- Fixed arm beside the left of the hand. It houses a gear train from the cross shaft to the knuckle and stops the swinging link.
- Datum: knuckle axis at x = 0, x toward the cross shaft, y square to it and downward; depth counts outward from the face under the arm's cover. All in mm.
- Gears, module 0.8, 28 teeth, at x = 0, 22.4, 44.8 and 67.2, on 8 × 16 × 4 bearings, whose inner rings are bonded to the arm; an 18-tooth pinion at x = 85.6.
- A fixed sun gear seats at x = 0 with a 6 mm spigot, 1 long, under an M4 screw. An M2.5 screw from the inner side lands at x = 44.8.
- Bearing block: M3 screws at (67.2, 0) and (79.5, ±10.5), and a 2.5 dowel at (88, −10.7), 3 deep.
- The link's 3 mm pin, at radius 16.8 and 2.2 deep, must stop 98° and 192° from x, counted over the top.
- Gear load: up to 700 N on one bearing. Housing opening: 30.6 wide.
- 200 a year; light and slim.

Four gear centres must hold their spacing under load in a slim arm, so housing and bearing posts are one piece of 7075, milled from both sides and anodised black.

- The arm is 6.5 mm thick and 30 mm wide, with a floor and rim of 1.3 mm.
- Posts of 7.96 mm rise from 9.4 mm feet, which touch only the bearings' inner rings. The worst post sees 700 N × 2 mm / 48 mm³ = 29 MPa.
- The posts also take the screws: M4 and a spigot seat at the knuckle, M2.5 in the third, and a countersunk M3 hole in the last. No separate bosses are needed between the gears. The second post is bored out to save mass.
- Two ribs, 4.4 mm wide, reach in from the hub's rim and meet the link's pin. They end 1 mm short of the gear's teeth.

The part in CadQuery (millimetres):

```python
"""Side arm left.

x and y are the brief's. z = 0 is the outer face, and z runs inward to the face under the arm's cover, at z = 6.5.
"""

import math
import cadquery as cq

KNUCKLE_RANGE = (-30, 60)  # from straight fingers to a fist
OVERRUN = 2  # from the controller's limits to the hard stops
CLEAR = {2: 2.2, 2.5: 2.7, 3: 3.2, 4: 4.3}
SUNK_HEAD = 2.24
LEAD_IN = 0.3
MODULE, PINION_TEETH, ARM_TEETH = 0.8, 18, 28
SUN_TEETH, IDLER_TEETH = 18, 24
POST_D = 7.96
POST_FOOT_D = 9.4
POST_BORE = 5
POST_BORE_DEPTH = 4
ARM_ANGLE = 146
ARM_T = 6.5
ARM_FLOOR = 1.3
ARM_WALL = 1.3
ARM_W, ARM_L, HUB_R, CREASE_R, EDGE_R = 30, 81.5, 22.5, 1.6, 1
ARM_POSTS = [k * MODULE * ARM_TEETH for k in range(4)]
SHAFT_REACH = ARM_POSTS[-1] + MODULE * (ARM_TEETH + PINION_TEETH) / 2
ARM_SCREWS = [(ARM_POSTS[3], 0), (79.5, 10.5), (79.5, -10.5)]
ARM_DOWEL = (88, -10.7)
ARM_DOWEL_D = 2.5
ARM_DOWEL_DEPTH = 3
ARM_CHANNEL_L, PINION_ROOM_R, POCKET_R = 74, 8.4, 2.1
STOP_PIN_D = 3
STOP_RIB_W = 4.4
STOP_RIB_START = 15.2
GAP = 0.3  # between the layers of a hub
LINK_ANGLE = 16
LINK_POST = MODULE * (SUN_TEETH + IDLER_TEETH) / 2
SUN_SPIGOT_D = 6
SUN_SPIGOT_L = 1

ARM_FOOT = ARM_FLOOR + GAP
STOP_SPAN = math.degrees(math.asin((STOP_PIN_D + STOP_RIB_W) / 2 / LINK_POST))
STOP_ANGLES = [LINK_ANGLE - ARM_ANGLE - limit + way * (OVERRUN + STOP_SPAN) for limit, way in zip(KNUCKLE_RANGE, (1, -1))]


def gear_posts(places, foot, top):
    """Posts on a shoulder that bears on the inner ring only."""
    points = [(x, 0) for x in places]
    feet = cq.Workplane("XY", origin=(0, 0, ARM_FLOOR)).pushPoints(points).circle(POST_FOOT_D / 2).extrude(foot - ARM_FLOOR)
    posts = (
        cq.Workplane("XY", origin=(0, 0, foot))
        .pushPoints(points)
        .circle(POST_D / 2)
        .extrude(top - foot)
        .faces(">Z")
        .edges()
        .chamfer(LEAD_IN)
    )
    return feet.union(posts)


def arm_blank():
    return (
        cq.Workplane("XY")
        .circle(HUB_R)
        .extrude(ARM_T)
        .pushPoints([(ARM_L / 2, 0)])
        .slot2D(ARM_L + ARM_W, ARM_W)
        .extrude(ARM_T)
        .edges("|Z")
        .filter(lambda e: 1 < e.Center().x < HUB_R)
        .fillet(CREASE_R)
        .faces("<Z")
        .edges()
        .fillet(EDGE_R)
    )


def arm_pocket():
    """The room of the gear train; two ribs stop the link's pin."""
    floor = cq.Workplane("XY", origin=(0, 0, ARM_FLOOR))
    slot_w = MODULE * (ARM_TEETH + 2) + 1
    channel = (
        floor.center(ARM_CHANNEL_L / 2, 0)
        .rect(ARM_CHANNEL_L, ARM_W - 2 * ARM_WALL)
        .extrude(ARM_T)
        .edges("|Z")
        .fillet(POCKET_R)
    )
    pocket = (
        cq.Workplane("XY", origin=(0, 0, ARM_FLOOR))
        .circle(HUB_R - ARM_WALL)
        .extrude(ARM_T)
        .pushPoints([(ARM_POSTS[3] / 2, 0)])
        .slot2D(ARM_POSTS[3] + slot_w, slot_w)
        .extrude(ARM_T)
        .union(channel)
        .pushPoints([(SHAFT_REACH, 0)])
        .circle(PINION_ROOM_R)
        .extrude(ARM_T)
    )
    rib = (
        cq.Workplane("XY", origin=(0, 0, ARM_FLOOR))
        .center(HUB_R, 0)
        .slot2D(2 * (HUB_R - STOP_RIB_START) + STOP_RIB_W, STOP_RIB_W)
        .extrude(ARM_T)
    )
    for angle in STOP_ANGLES:
        pocket = pocket.cut(rib.rotate((0, 0, 0), (0, 0, 1), angle))
    return (
        pocket.edges("|Z")
        .filter(lambda e: e.Center().x < 12 and abs(math.hypot(e.Center().x, e.Center().y) - HUB_R + ARM_WALL) < 0.01)
        .fillet(POCKET_R)
    )


arm = arm_blank().cut(arm_pocket()).union(gear_posts(ARM_POSTS, ARM_FOOT, ARM_T))

# Bores from the inner face
arm = (
    arm.faces(">Z")
    .workplane(origin=(0, 0, 0))
    .pushPoints([(0, 0)])
    .cboreHole(4, SUN_SPIGOT_D, SUN_SPIGOT_L + 0.2)
    .pushPoints([(ARM_POSTS[1], 0)])
    .hole(POST_BORE, POST_BORE_DEPTH)
    .pushPoints([(ARM_POSTS[2], 0)])
    .hole(2.5)
    .pushPoints([ARM_DOWEL])
    .hole(ARM_DOWEL_D + 0.05, ARM_DOWEL_DEPTH + 0.5)
)

# Lead-in of the sun's spigot
arm = (
    arm.edges("%CIRCLE")
    .filter(lambda e: abs(e.radius() - SUN_SPIGOT_D / 2) + abs(e.Center().z - ARM_T) < 0.001)
    .chamfer(LEAD_IN)
)

# Countersunk screws from the outer face
arm = (
    arm.faces("<Z")
    .workplane(origin=(0, 0, 0))
    .pushPoints(ARM_SCREWS)
    .cskHole(CLEAR[3], 3 * SUNK_HEAD, 90)
)

result = arm
```
